An oven door hangs on an upright inside the cabinet's front corner; please design that upright. Heights are from the base, widths from the cabinet's outer side.

It stands against the back of the sheet-steel front frame, whose flat inside runs from height 3 to 515 and starts at width 4.7. Eight hinge posts are welded to its inner side at width 46, pitch 50.8 about height 260. An angle at its foot, 25 high, and an M6 tie stud at height 487 meet its back, 20 behind the frame. Four door buffers push through the frame at width 12, heights 110, 230, 290, 410; their barbs are 5.2 across and 4 long.

The open door weighs 13 kg and bears a 100 N lean, which makes 73 N m tilting forward. Pushed against its buffers with 100 N at 450 mm, it twists the upright with 45 N m and loads the buffers with 1.4 kN. 600 a year.

Tilt and twist both act on this upright, and a closed tube resists both. I take 40 × 20 mm rectangular tube with 2 mm walls, in S235. It is sawn to length, drilled, and powder coated after it is welded to the front frame.

- **Tilt:** if all 73 N m entered at mid-height, half would bend each end: 36.5 N m / 1,380 mm³ = 26 MPa.
- **Twist:** if the foot took it all, 45,000 / (2 × 38 × 18 × 2) = 16 MPa. An open channel of the same sheet would twist far more.

The wide side lies against the frame, so the tube reaches from the buffers to the hinge posts and backs the thin sheet behind the buffers. It is 510 mm long, which fits between the frame's upper and lower bends.

Four 6 mm holes, in the front wall only, clear the buffers' barbs. They sit 14 mm off the tube's middle, and the wall round each still takes the buffer's push.

CAD program (OpenSCAD, mm):

```openscad
// Hinge pillar. The origin is the tube's middle, at height 260 and width 26.
// x points up, y inward from the cabinet's side, z forward to the frame.
// PILLAR_X and BUFFER_X count from the cabinet's middle.

$fn = 96;
eps = 0.01;

WIDTH = 635;
PILLAR_W = 40;
PILLAR_DEEP = 20;
PILLAR_WALL = 2;
PILLAR_R = 3;
PILLAR_L = 510;
PILLAR_INSET = 6;
PILLAR_X = (PILLAR_W - WIDTH) / 2 + PILLAR_INSET;
BUFFER_D = 12;
BUFFER_ROOM = 6;
BUFFER_X = BUFFER_D - WIDTH / 2;
BUFFER_ZS = [-150, -30, 30, 150];  // from height 260; clear of the screws that hold the hinge to the door, which meets the buffers when open

module rounded_rectangle(w, h, r) {
    offset(r = r)
        square([w - 2 * r, h - 2 * r], center = true);
}

module pillar() {
    difference() {
        rotate([90, 0, 90])
            linear_extrude(PILLAR_L, center = true)
                difference() {
                    rounded_rectangle(PILLAR_W, PILLAR_DEEP, PILLAR_R);
                    rounded_rectangle(PILLAR_W - 2 * PILLAR_WALL, PILLAR_DEEP - 2 * PILLAR_WALL, PILLAR_R - PILLAR_WALL);
                }
        for (z = BUFFER_ZS)
            translate([z, BUFFER_X - PILLAR_X, PILLAR_DEEP / 2 - 2 * PILLAR_WALL])
                cylinder(d = BUFFER_ROOM, h = 2 * PILLAR_WALL + eps);  // clears the buffers' barbs
    }
}

pillar();
```
